For tight corners, our bender's round roller is exchanged for a tool that presses the stock close to the form. Design that tool. Measure from the axis of its 7.97 mm pivot pin, with "forward" towards the form.

It lies between a plate and a holder's head, 13.2 mm apart. The head is rounded to 12.5 mm radius forward of the pin. Behind the pin, a flat lug on the holder stands 8.5 mm to one side of the centreline, from 30 mm back. A wall closes the space 46 mm back, with a 6.5 mm radius in the corner beside the lug. A leaf spring presses from the other side, about 30 mm back, and holds the tool on the lug. On the return stroke the tool must be able to tip against the spring.

Thrust on the tip is up to 2750 N, straight back at the pin, with sliding on mild steel. Need: 300 a year.

The tip slides on the stock under load, so I use O1 tool steel, milled to outline, reamed, hardened and ground. The thickness is 12.7 mm, which leaves it free to tip between plate and head.

In plan it is a blunt wedge. The tip has a 2 mm radius, small enough for a tight corner yet not a cutting edge, and reaches 14.7 mm forward, about 2 mm beyond the head. The flanks open to about 23 mm wide beside the pin, which leaves at least 5.5 mm of steel round the 8 mm bore.

Behind the pin it narrows to a tail 17 mm wide. Half of that is the lug's 8.5 mm, so the tool points straight forward when the spring holds it there. The tail ends in a full round 43.5 mm back, which clears the wall and its corner. The side corners have 10 mm radii. The bore is countersunk at the top for the pin.

CAD program (CadQuery, mm):

```python
"""Forming nose. It takes the roller's place for sharp bends; the spring then holds its tail on the holder's lug."""

import cadquery as cq

EDGE = 0.5
PIVOT_D = 8
ROLLER_D = 30
NOSE_H = 12.7
POINT_R, NOSE_W, TAIL_W, TAIL_X = 2, 24, 17, -35

point = ROLLER_D / 2 + POINT_R / 2

nose = (
    cq.Workplane("XY")
    .moveTo(point, 0)
    .lineTo(0, NOSE_W / 2)
    .lineTo(-NOSE_W, TAIL_W / 2)
    .lineTo(TAIL_X, TAIL_W / 2)
    .threePointArc((TAIL_X - TAIL_W / 2, 0), (TAIL_X, -TAIL_W / 2))
    .lineTo(-NOSE_W, -TAIL_W / 2)
    .lineTo(0, -NOSE_W / 2)
    .close()
    .extrude(NOSE_H)
)
nose = nose.edges("|Z and >X").fillet(POINT_R)
nose = (
    nose.edges("|Z")
    .edges(cq.selectors.BoxSelector((-NOSE_W - 1, -NOSE_W, 0), (1, NOSE_W, NOSE_H)))
    .fillet(10)
)

result = (
    nose.faces(">Z")
    .workplane(origin=(0, 0, 0))
    .cskHole(PIVOT_D, PIVOT_D + 2 * EDGE, 90)
)
```
